We need the metal body of a heavy caster wheel, for an indoor cart.

- Outside it carries a polyurethane tread, 120 mm wide and 20 mm thick, bonded on. The finished wheel is 300 mm in diameter.
- Inside it runs on two sealed ball bearings, 40 x 90 x 23 mm. A tube holds their inner rings 68 mm apart, and the axle stands still.
- The fork's legs are 132 mm apart.
- Load up to 2.3 t, at 16 rpm, with side forces as the caster swivels.
- The tread is renewed several times in the body's life, and the body is blasted each time.
- Volume: 120 a year.

A solid steel disc of this size would be mostly useless weight, and turning it hollow would waste bar. I sand cast it in steel and turn only the faces that matter: the 260 mm outside, the two sides and the bore.

A web 28 mm thick joins hub and rim in the middle of the width, so the load comes down between the bearings. The hollows on both sides have 4 degrees of draft and 10 mm radii at the bottom, for the sand. The rim is about 21 mm thick at its edge, stiff enough to back the tread.

The outer rings turn with the wheel, so they need a press fit: the seats are 89.975 mm. Each is 26 mm deep, which sinks the bearing 3 mm below the side. Between them the bore narrows to 80 mm, and its shoulders stand 68 mm apart to match the tube.

The model, in FreeCAD:

```python
"""Caster wheel core."""

import math
import FreeCAD as App
import Part
from FreeCAD import Vector

WHEEL_D = 300
TREAD_T = 20
CASTER_W = 120
CASTER_HALF = CASTER_W / 2
CORE_D = WHEEL_D - 2 * TREAD_T
HUB_D, RIM_BORE, WEB_T, CORE_DRAFT, CORE_R = 124, 220, 28, 4, 10
BALL_D, BALL_W = 90, 23  # 6308
BALL_SINK = 3
HUB_BORE = 80
BALL_AT = CASTER_HALF - BALL_SINK - BALL_W
BALL_SEAT = BALL_D - 0.025
SIDES = (1, -1)


def shape(points):
    """A face in the XZ plane through corners (u, v) or (u, v, radius)."""
    edges, ends = [], []
    for before, (u, v, *radius), after in zip(points[-1:] + points, points, points[1:] + points[:1]):
        corner = Vector(u, 0, v)
        start = end = corner
        if radius:
            r = radius[0]
            back = (Vector(before[0], 0, before[1]) - corner).normalize()
            ahead = (Vector(after[0], 0, after[1]) - corner).normalize()
            angle = back.getAngle(ahead) / 2
            start = corner + back * (r / math.tan(angle))
            end = corner + ahead * (r / math.tan(angle))
            middle = corner + (back + ahead).normalize() * (r / math.sin(angle) - r)
            edges.append(Part.Arc(start, middle, end).toShape())
        ends.append((start, end))
    for (_, start), (end, _) in zip(ends, ends[1:] + ends[:1]):
        edges.append(Part.LineSegment(start, end).toShape())
    return Part.Face(Part.Wire(Part.sortEdges(edges)[0]))


def broken(profile):
    """A turned outline of corners (diameter, z) or (diameter, z, chamfer), with its chamfers worked in."""
    out = []
    for before, (d, z, *edge), after in zip(profile[-1:] + profile, profile, profile[1:] + profile[:1]):
        for other in (before, after) if edge else ():
            step = edge[0] / math.hypot((other[0] - d) / 2, other[1] - z)
            out.append((d + (other[0] - d) * step, z + (other[1] - z) * step))
        if not edge:
            out.append((d, z))
    return out


def spun(profile):
    return shape([(d / 2, z) for d, z in broken(profile)])


def wheel_dish(side, half):
    """The hollow between hub and rim on one side of a cast core."""
    lean, floor = (half + 10 - WEB_T / 2) * math.tan(math.radians(CORE_DRAFT)), side * WEB_T / 2
    edge = side * (half + 10)
    return shape([(HUB_D / 2, edge), (HUB_D / 2 + lean, floor, CORE_R), (RIM_BORE / 2 - lean, floor, CORE_R), (RIM_BORE / 2, edge)])


CASTER_CORE = [(BALL_SEAT, -CASTER_HALF, 1), (CORE_D, -CASTER_HALF), (CORE_D, CASTER_HALF), (BALL_SEAT, CASTER_HALF, 1), (BALL_SEAT, BALL_AT), (HUB_BORE, BALL_AT),
               (HUB_BORE, -BALL_AT), (BALL_SEAT, -BALL_AT)]

core = spun(CASTER_CORE).revolve(Vector(0, 0, 0), Vector(0, 0, 1), 360)
for side in SIDES:
    core = core.cut(wheel_dish(side, CASTER_HALF).revolve(Vector(0, 0, 0), Vector(0, 0, 1), 360))

result = core
Part.show(result)
```
